- Job: the bottom panel of a double sink vanity. It ties the carcass together and carries stored bottles.
- Datum: middle of the front edge, underside; x right, y back.
- Side panels: inner faces at x = ±742. A frame rail 18 mm thick, level with the floor, meets it at y = 0. The back line is y = 515.
- Two upright dividers, 18 mm thick, stand on it at x = ±141 over its full depth.
- A leg under each divider: 66 mm square plate at y = 335, with 3.5 x 16 screws at ±25 mm both ways through 4 mm of plate.
- Base strips 18 mm thick lie below, held by 4 x 30 screws at x = ±715, y = 115 and 355, and at x = -450, 0 and 450, y = 480.
- Load: about 1,030 N down each divider, by estimate.
- Damp bathroom; 2,000 a year.

The legs stand directly under the dividers, so the panel is squeezed there and hardly bent: 1,030 N over 18 x 66 mm is 0.9 MPa. An 18 mm plywood panel, 1,484 x 515 mm, is ample, and it holds dowels in its faces and edges.

Three 8 mm dowels locate each divider. Their holes are 13 mm deep and leave 5 mm below. The same dowels join the sides, and four more join the front rail, in edge holes 19 mm deep with 5 mm of board above and below.

Pilot holes for legs and base strips enter 12 mm from underneath, so no screw breaks through where bottles stand. The divider dowels at y = 255 and 440 miss the leg plates, which cover y = 302 to 368.

The router cuts the outline and drills the faces; the edge holes are bored afterwards.

CAD program (CadQuery, mm):

```python
"""Floor."""

import cadquery as cq

W, D, T = 1520, 560, 18  # width, depth, board
BAY = 264
FRAME_D = 45
PANEL_D = D - FRAME_D
INSIDE_W = W - 2 * T
DIVIDER_X = (BAY + T) / 2
DOWEL, IN_FACE, IN_END = 8, 12, 18
PANEL_DOWELS = (40, 255, 440)  # from a panel's front edge
FLOOR_DOWELS = (-560, -250, 250, 560)
BASE_SCREW = (4, 30)
FITTING_SCREW = (3.5, 16)
PILOT = {3: 2, 3.5: 2.5, 4: 2.8}
SIDE_SCREWS = [(45, y) for y in (160, 400)]  # from the outer face
BACK_SCREWS = [(x, D - 35) for x in (-450, 0, 450)]
LEG_Y = 380
LEG_PLATE_T = 4
LEG_SCREWS = [(x, y) for x in (-25, 25) for y in (-25, 25)]
SIDES = (-1, 1)


def holes(body, workplane, points, d, depth):
    """Holes from the workplane, along its normal if depth is positive."""
    return body.copyWorkplane(workplane).pushPoints(points).circle(d / 2).cutBlind(depth)


def pilot_holes(body, points, screw, grip):
    """For a wood screw that has passed through grip."""
    return holes(body, cq.Workplane("XY"), points, PILOT[screw[0]], screw[1] - grip)


floor = cq.Workplane("XY").box(INSIDE_W, PANEL_D, T, centered=(True, False, False))

top = cq.Workplane("XY", origin=(0, 0, T))
front = cq.Workplane("XZ")
for s in SIDES:
    end = cq.Workplane("YZ", origin=(s * INSIDE_W / 2, 0, 0))
    floor = holes(floor, top, [(s * DIVIDER_X, y) for y in PANEL_DOWELS], DOWEL, -(IN_FACE + 1))
    floor = holes(floor, end, [(y, T / 2) for y in PANEL_DOWELS], DOWEL, -s * (IN_END + 1))
    floor = pilot_holes(floor, [(s * (W / 2 - x), y - FRAME_D) for x, y in SIDE_SCREWS], BASE_SCREW, T)
    floor = pilot_holes(
        floor, [(s * DIVIDER_X + x, LEG_Y - FRAME_D + y) for x, y in LEG_SCREWS], FITTING_SCREW, LEG_PLATE_T
    )
floor = holes(floor, front, [(x, T / 2) for x in FLOOR_DOWELS], DOWEL, -(IN_END + 1))
floor = pilot_holes(floor, [(x, y - FRAME_D) for x, y in BACK_SCREWS], BASE_SCREW, T)

result = floor
```
